Where the supply cord leaves a hand-held garden tool, it must not kink at the housing's edge. Design the part that guides it there.

The cord is round, 8 mm in diameter. It passes through a 12.5 mm hole in a 3 mm wall; take the wall's outer face as datum. Inside, a rib with a 10 mm hole stands 6 mm from the datum, and the round space between them widens from 17 mm at the wall to 23 mm at the rib. Wall and rib are both split through the cord's axis, so your part is laid into one half and covered by the other.

The cord must be guided for at least five of its diameters, 40 mm, outside the wall. A separate clamp takes the pull. It gets sun, rain and constant bending at 0 to 40 °C. Yearly need: 50,000.

Guiding the cord without making a new hard edge calls for a soft tube, so the sleeve is moulded in TPE. It reaches 44 mm out of the wall, over the 40 mm asked.

Its bore is 8.2 mm at the outer end and widens to 9.1 mm inside, so the cord threads through easily and the mould's core draws out. The outside tapers from 12.4 mm at the wall to 11.3 mm near the end. That keeps the tube's wall even, at about 1.5 to 1.7 mm, before a small bead finishes the end.

A flange, 17 mm in diameter and 2.6 mm thick, lies in the 3 mm between housing wall and rib, with 0.2 mm free on each side. It can't pass the 12.5 mm hole or the rib's 10 mm one, so closing the halves fixes the sleeve without a fastener. The mould splits along the sleeve, with one slide for the bore.

CAD program (CadQuery, mm):

```python
"""Cord sleeve. z = 0 is the end of the housing's outlet."""

import cadquery as cq

WALL = 3
CORD_D, SLEEVE_D, SLEEVE_L, SLEEVE_FLANGE = 8, 12.5, 44, 17


r, flange = SLEEVE_D / 2, WALL + 0.2

result = (
    cq.Workplane("XZ")
    .polyline([
        (CORD_D / 2 + 0.1, -SLEEVE_L),
        (r - 0.3, -SLEEVE_L),
        (r + 0.2, -SLEEVE_L + 1),
        (r - 0.6, -SLEEVE_L + 3),
        (r - 0.05, 0),
        (r - 0.05, flange),
        (SLEEVE_FLANGE / 2, flange),
        (SLEEVE_FLANGE / 2, flange + 2.6),
        (CORD_D / 2 + 0.55, flange + 2.6),
    ])
    .close()
    .revolve(360, (0, 0, 0), (0, 1, 0))
)
```
